This housing holds a knife gate valve's acid, salty slurry at 10.3 bar (15.5 bar test), 1,500 a year. From the port's centre, pipe flanges bear 25.4 mm to each side on 157.2 mm raised faces, each with eight 5/8-11 UNC bolts on a 190.5 mm circle straddling the upright axis, tightened to 60 N m; the bore is 101.6 mm. A gate 7.5 x 114 mm, with a round end bevelled 6 mm at 45 degrees upstream, drops centrally across the port with up to 10.3 kN and must be pressed onto a downstream seat. Round it go three rings of 8 mm braid, each squeezed to 7.2 mm, under a gland whose two M12 bolts with 12 mm square necks stand 92 mm out along the gate's width. A yoke sits 143 mm up on four M10 bolts, 45 mm out along the pipe and 21 mm across.

The acid, salty slurry calls for 316. The shape is investment cast round a ceramic core, which leaves through the top, and the working faces are milled.

The slot is 9.5 mm wide, 1 mm clear of the gate on each side. The seat stands 0.95 mm proud of it, so casting error in the slot must stay below that. Two wedges, 35 degrees either side of the bottom, meet the bevel and press the gate onto the seat.

The flange bolts pull outside the raised faces and bend the wall between the flanges, so it is 14 mm thick below the port. The two top holes in each face would break into the slot if drilled through. They stop 3 mm short of it, and must be finished with flat bottoms: the point of an ordinary 118 degree drill, 4.1 mm long at this size, would break through.

The packing chamber leaves 8 mm all round the gate. It is 30 mm deep: 21.6 for the packing and 8.4 to guide the gland. Square 13.5 mm holes in the ears stop the gland bolts from turning.

The part in FreeCAD (millimetres):

```python
"""Body."""

import math
import FreeCAD as App
import Part
from FreeCAD import Vector

INCH = 25.4
STOCK = 1  # left on cast faces for machining
BORE = 4 * INCH
FACE_X = 1 * INCH
RAISED_D, RAISED_H = 157.2, 1.6
BOLT_CIRCLE, LUGS = 7.5 * INCH, 8
LUG_TAP_D = 5 / 8 * INCH
LUG_DRILL = 13.5
BLIND_TAP, BLIND_DRILL = 14.1, 17.6  # the two top holes of each face take studs, in 0.67 d of full thread, and stop 3 short of the gate's slot
BLIND_BOSS = 26  # they start on bosses, level with the raised face
FLANGE_R, FLANGE_T, LUG_R, LUG_TAPER, LUG_BLEND = 80, 12.7, 17, 12, 9
LUG_X = FACE_X - RAISED_H
LUG_ANGLES = [(k + 0.5) * 360 / LUGS for k in range(LUGS)]
SHELL_R = 75  # the wall between the flanges, which the lugs bend when the pipe's bolts are drawn up
CHEST_T, CHEST_W, CHEST_Z = 30, 147, 50  # the flat part that the gate rises through
FLARE_ROOT, FLARE_Y, FLARE_W, FLARE_ZS = 69, 80, 26, (45, CHEST_Z, 57)  # its foot flares into a rounded lip, from lug to lug
BOX_T, BOX_W, BOX_R, BOX_Z = 40, 150, 11, 108  # packing box
TOP_Z, TOP_T = 143, 14  # top flange
EAR_W, EAR_Y, EAR_R = 32, 108, 13  # its ears, for the gland
PAD_X, PAD_W, PAD_R = 57, 66, 9  # its pads, for the yoke
EDGE_R, BLEND_R = 1.5, 3  # on cast edges and in cast corners
ARROW_Z, ARROW_L, ARROW_W, ARROW_H = 82, 20, 14, 1  # cast on the far edge of the chest, it points with the flow, to the seat
GATE_T = 7.5
GATE_R = 57
GATE_EDGE_R = 2
BEVEL = 6
BEVEL_R = GATE_R + GATE_T / 2 - BEVEL  # the bevel's cone, in the gate's middle plane
SLOT_T, SLOT_R = GATE_T + 2, GATE_R + 1  # cored, and wide enough that the gate bears on seat and wedges only
SEAT_X, SEAT_R, SEAT_RELIEF = GATE_T / 2 + 0.05, 60, 3
SUMP_X, SUMP_R, SUMP_SLOPE, SUMP_ARC = -14, 61, 5, 190  # clear-out recess ahead of the gate
WEDGE_ANGLE, WEDGE_W = 35, 12  # from the bottom, to each side
PACKING = 8
CHAMBER_T, CHAMBER_W, CHAMBER_R = GATE_T + 2 * PACKING, 2 * (GATE_R + PACKING), GATE_EDGE_R + PACKING
CHAMBER_Z, LEAD_IN = 113, 1  # milled, with a chamfer at its mouth
GLAND_BOLT_Y = 92
NECK_HOLE = 13.5
YOKE_BOLT_X = 45
YOKE_BOLT_Y = 21
YOKE_HOLE = 11
YOKE_BOLTS = [(i * YOKE_BOLT_X, j * YOKE_BOLT_Y) for i in (-1, 1) for j in (-1, 1)]
GLAND_BOLTS = [(0, j * GLAND_BOLT_Y) for j in (-1, 1)]
LUG_HOLES = [(BOLT_CIRCLE / 2 * math.cos(math.radians(a)), BOLT_CIRCLE / 2 * math.sin(math.radians(a))) for a in LUG_ANGLES]
BLIND_HOLES = [(y, z) for y, z in LUG_HOLES if z > CHEST_Z]
OPEN_HOLES = [(y, z) for y, z in LUG_HOLES if z < CHEST_Z]

ORIGIN = Vector(0, 0, 0)
X, Y = Vector(1, 0, 0), Vector(0, 1, 0)


def quartered(*corners):
    """A whole outline from its corners in the first quarter."""
    return [(i * x, j * y) for i, j in ((1, 1), (-1, 1), (-1, -1), (1, -1)) for x, y in corners[:: i * j]]


def polygon(points):
    """The face within a closed outline."""
    return Part.Face(Part.makePolygon(points + points[:1]))


def arc(start, middle, end):
    """An arc through three points."""
    return Part.Arc(start, middle, end).toShape()


def upright(prism):
    """The edges of a prism that run along z."""
    return [e for e in prism.Edges if e.BoundBox.ZLength > 1]


def edges_within(shape, x, y, low, high):
    """The edges that lie wholly within x and y of the middle, between two heights."""
    room = App.BoundBox(-x, -y, low, x, y, high)
    return [e for e in shape.Edges if room.isInside(e.BoundBox)]


def block(thickness, width, low, high, radius, x=0, y=0):
    """A block between two heights, with its upright edges rounded."""
    box = Part.makeBox(thickness, width, high - low, Vector(x - thickness / 2, y - width / 2, low))
    return box.makeFillet(radius, upright(box))


def flange():
    """The scalloped flange on the seat's side, with its raised face and bosses."""
    taper = math.radians(LUG_TAPER)
    pitch_r, blend_r = BOLT_CIRCLE / 2, FLANGE_R + LUG_BLEND
    flank = math.pi / 2 - taper  # square to a lug's side, from the lug's axis
    root = flank - math.acos((pitch_r * math.sin(taper) + LUG_R + LUG_BLEND) / blend_r)  # to the blend's centre
    middle = (root + flank) / 2

    def at(lug, radius, angle, step=0, direction=0):
        """A point by its angle from a lug's axis, and a step on from there."""
        a = math.radians(lug)
        return Vector(
            LUG_X,
            radius * math.cos(a + angle) + step * math.cos(a + direction),
            radius * math.sin(a + angle) + step * math.sin(a + direction),
        )

    outline = []
    for lug in LUG_ANGLES:
        side_1 = at(lug, blend_r, -root, -LUG_BLEND, -flank), at(lug, pitch_r, 0, LUG_R, -flank)
        side_2 = at(lug, pitch_r, 0, LUG_R, flank), at(lug, blend_r, root, -LUG_BLEND, flank)
        outline += [
            arc(at(lug, FLANGE_R, -root), at(lug, blend_r, -root, -LUG_BLEND, -middle), side_1[0]),
            Part.LineSegment(*side_1).toShape(),
            arc(side_1[1], at(lug, pitch_r + LUG_R, 0), side_2[0]),
            Part.LineSegment(*side_2).toShape(),
            arc(side_2[1], at(lug, blend_r, root, -LUG_BLEND, middle), at(lug, FLANGE_R, root)),
            arc(
                at(lug, FLANGE_R, root),
                at(lug, FLANGE_R, math.pi / LUGS),
                at(lug + 360 / LUGS, FLANGE_R, -root),
            ),
        ]
    part = Part.Face(Part.Wire(outline)).extrude(Vector(-FLANGE_T, 0, 0))
    part = part.makeFillet(EDGE_R, [e for e in part.Edges if e.BoundBox.XMax < LUG_X - FLANGE_T + 0.1])
    part = part.makeFillet(1, [e for e in part.Edges if e.BoundBox.XMin > LUG_X - 0.1])
    raised = [Part.makeCylinder(RAISED_D / 2, RAISED_H, Vector(LUG_X, 0, 0), X)]
    raised += [Part.makeCylinder(BLIND_BOSS / 2, RAISED_H, Vector(LUG_X, y, z), X) for y, z in BLIND_HOLES]
    part = part.multiFuse(raised).removeSplitter()
    feet = [
        e
        for e in part.Edges
        if abs(e.CenterOfMass.x - LUG_X) < 0.1
        and isinstance(e.Curve, Part.Circle)
        and math.isclose(e.Curve.Radius, BLIND_BOSS / 2, abs_tol=1e-4)
    ]
    return part.makeFillet(1, feet)


def shell():
    """The wall between the flanges: a half round that runs up into the chest."""
    groove_x = LUG_X - FLANGE_T
    corner = BLEND_R * (1 - math.sqrt(0.5))
    rim = SHELL_R + BLEND_R
    outer = Part.makePolygon(
        [
            Vector(-groove_x, rim, 0),
            Vector(-CHEST_T / 2, rim, 0),
            Vector(-CHEST_T / 2, 0, 0),
            Vector(CHEST_T / 2, 0, 0),
            Vector(CHEST_T / 2, rim, 0),
            Vector(groove_x, rim, 0),
        ]
    )
    floor = Vector(groove_x - BLEND_R, SHELL_R, 0), Vector(BLEND_R - groove_x, SHELL_R, 0)
    groove = [
        arc(Vector(groove_x, rim, 0), Vector(groove_x - corner, SHELL_R + corner, 0), floor[0]),
        Part.LineSegment(*floor).toShape(),
        arc(floor[1], Vector(corner - groove_x, SHELL_R + corner, 0), Vector(-groove_x, rim, 0)),
    ]
    section = Part.Face(Part.Wire(outer.Edges + groove))
    half_round = section.revolve(ORIGIN, Vector(-1, 0, 0), 180)
    side = section.extrude(Vector(0, 0, CHEST_Z))
    chest = block(CHEST_T, CHEST_W, CHEST_Z, TOP_Z, BLEND_R)
    return half_round.fuse(side).fuse(side.mirror(ORIGIN, Y)).fuse(chest).removeSplitter()


def top_flange():
    """The packing box, with two ears for the gland and two pads for the yoke."""
    under = TOP_Z - TOP_T
    ear_x = BOX_T / 2 + 2 * EDGE_R
    plan = quartered((PAD_X, PAD_W / 2), (ear_x, PAD_W / 2), (ear_x, BOX_W / 2 - BOX_R), (EAR_W / 2, EAR_Y))
    part = polygon([Vector(x, y, under) for x, y in plan]).extrude(Vector(0, 0, TOP_T))
    part = part.makeFillet(PAD_R, [e for e in upright(part) if abs(e.CenterOfMass.x) > PAD_X - 1])
    part = part.makeFillet(EAR_R, [e for e in upright(part) if abs(e.CenterOfMass.y) > BOX_W / 2 - BOX_R - 1])
    part = part.makeFillet(
        2 * BLEND_R,
        [e for e in upright(part) if abs(e.CenterOfMass.x) < BOX_T and abs(e.CenterOfMass.y) < PAD_W / 2 + 1],
    )
    part = part.makeFillet(1, [e for e in part.Edges if e.BoundBox.ZMax < under + 0.1])
    box = block(BOX_T, BOX_W, BOX_Z, under, BOX_R)
    box = box.makeFillet(2 * BLEND_R, [e for e in box.Edges if e.BoundBox.ZMax < BOX_Z + 0.1])
    part = part.fuse(box).removeSplitter()
    return part.makeFillet(1, edges_within(part, BOX_T / 2 + 1, BOX_W / 2 + 1, under - 1, under + 1))


def body_outside():
    """The casting without its core; the ears' square holes keep the gland bolts from turning."""
    seat_side = flange()
    part = shell().fuse(seat_side).fuse(seat_side.mirror(ORIGIN, X)).removeSplitter()
    # where the flanges meet the flats of the chest
    part = part.makeFillet(
        1,
        [
            e
            for e in part.Edges
            if abs(abs(e.CenterOfMass.x) - CHEST_T / 2) < 1e-4
            and abs(e.CenterOfMass.y) < FLARE_ROOT
            and CHEST_Z + 5 < e.CenterOfMass.z < BOX_Z
        ],
    )
    flare = polygon(
        [Vector(-FLARE_W / 2, y, z) for y, z in zip((FLARE_ROOT, FLARE_Y, FLARE_ROOT), FLARE_ZS)]
    ).extrude(Vector(FLARE_W, 0, 0))
    flare = flare.makeFillet(EDGE_R, [e for e in flare.Edges if e.CenterOfMass.y > FLARE_Y - 0.1])
    part = part.fuse(flare).fuse(flare.mirror(ORIGIN, Y)).fuse(top_flange()).removeSplitter()
    # where the chest meets the packing box
    part = part.makeFillet(
        EDGE_R, edges_within(part, CHEST_T / 2 + 0.5, CHEST_W / 2 + 0.5, BOX_Z - 1, BOX_Z + 2 * BLEND_R)
    )
    necks = [block(NECK_HOLE, NECK_HOLE, TOP_Z - TOP_T, TOP_Z, 1, x, y) for x, y in GLAND_BOLTS]
    arrow = polygon(
        [
            Vector(x, CHEST_W / 2, ARROW_Z + z)
            for x, z in (
                (ARROW_L / 2, 0),
                (0, ARROW_W / 2),
                (0, ARROW_W / 6),
                (-ARROW_L / 2, ARROW_W / 6),
                (-ARROW_L / 2, -ARROW_W / 6),
                (0, -ARROW_W / 6),
                (0, -ARROW_W / 2),
            )
        ]
    ).extrude(Vector(0, ARROW_H, 0))
    return part.cut(necks).fuse(arrow).removeSplitter()


def body_core():
    """The room inside the casting: port, clear-out recess, gate slot and packing chamber, less seat ring and wedges."""
    wedge = Part.makeBox(
        2 * FACE_X, 3 * WEDGE_W, WEDGE_W, Vector(-FACE_X, GATE_R - 1.5 * WEDGE_W, -WEDGE_W / 2)
    )
    wedges = [wedge.rotated(ORIGIN, X, -90 + i * WEDGE_ANGLE) for i in (-1, 1)]
    slot_x = -SLOT_T / 2
    slot_sides = Part.makePolygon(
        [
            Vector(slot_x, SLOT_R, 0),
            Vector(slot_x, SLOT_R, TOP_Z),
            Vector(slot_x, -SLOT_R, TOP_Z),
            Vector(slot_x, -SLOT_R, 0),
        ]
    )
    slot_bottom = arc(Vector(slot_x, -SLOT_R, 0), Vector(slot_x, 0, -SLOT_R), Vector(slot_x, SLOT_R, 0))
    slot = Part.Face(Part.Wire(slot_sides.Edges + [slot_bottom])).extrude(Vector(SLOT_T, 0, 0))
    slot = slot.makeFillet(1, [e for e in slot.Edges if e.BoundBox.XLength < 1])
    sump_section = polygon(
        [
            Vector(SLOT_T / 2, 0, 0),
            Vector(SLOT_T / 2, SUMP_R, 0),
            Vector(SUMP_X + SUMP_SLOPE, SUMP_R, 0),
            Vector(SUMP_X, BORE / 2 - 2 * STOCK, 0),
            Vector(SUMP_X, 0, 0),
        ]
    )
    sump = sump_section.revolve(ORIGIN, X, SUMP_ARC).rotated(ORIGIN, X, -90 - SUMP_ARC / 2)
    sump = sump.makeFillet(1, [e for e in sump.Edges if e.BoundBox.YLength > 2 * SUMP_R - 1])
    seat_ring = Part.makeCylinder(SEAT_R - STOCK, FACE_X, Vector(SEAT_X - STOCK, 0, 0), X)
    port = Part.makeCylinder(BORE / 2, 2 * FACE_X, Vector(-FACE_X, 0, 0), X)
    chamber = block(CHAMBER_T, CHAMBER_W, CHAMBER_Z, TOP_Z, CHAMBER_R)
    room = slot.fuse(sump).removeSplitter().cut(seat_ring).cut(wedges)
    return room.fuse(port).fuse(chamber).removeSplitter()


relief_x = SEAT_X - SEAT_RELIEF
body = body_outside().cut(body_core()).removeSplitter()
mouth_x, mouth_y = CHAMBER_T / 2 + 0.5, CHAMBER_W / 2 + 0.5
body = body.makeChamfer(LEAD_IN, edges_within(body, mouth_x, mouth_y, TOP_Z - 0.1, TOP_Z + 0.1))

open_holes = [Part.makeCylinder(LUG_TAP_D / 2, 2 * FACE_X, Vector(-FACE_X, y, z), X) for y, z in OPEN_HOLES]
blind_taps, blind_drills = [
    [
        Part.makeCylinder(diameter / 2, depth, Vector(i * FACE_X, y, z), Vector(-i, 0, 0))
        for i in (-1, 1)
        for y, z in BLIND_HOLES
    ]
    for diameter, depth in ((LUG_TAP_D, BLIND_TAP), (LUG_DRILL, BLIND_DRILL))
]
for tools in (open_holes, blind_taps, blind_drills):
    body = body.cut(tools)

# the seat, its relief, and the wedges' faces, which lie on the bevel's cone
seat = polygon(
    [
        Vector(SEAT_X, 0, 0),
        Vector(SEAT_X, SEAT_R, 0),
        Vector(relief_x, SEAT_R, 0),
        Vector(relief_x, BEVEL_R + relief_x, 0),
        Vector(-BEVEL, BEVEL_R - BEVEL, 0),
        Vector(-BEVEL, 0, 0),
    ]
).revolve(ORIGIN, X, 360)
yoke_holes = [Part.makeCylinder(YOKE_HOLE / 2, TOP_T, Vector(x, y, TOP_Z - TOP_T)) for x, y in YOKE_BOLTS]
body = body.cut(seat).cut(yoke_holes).removeSplitter()

result = body
Part.show(result)
```
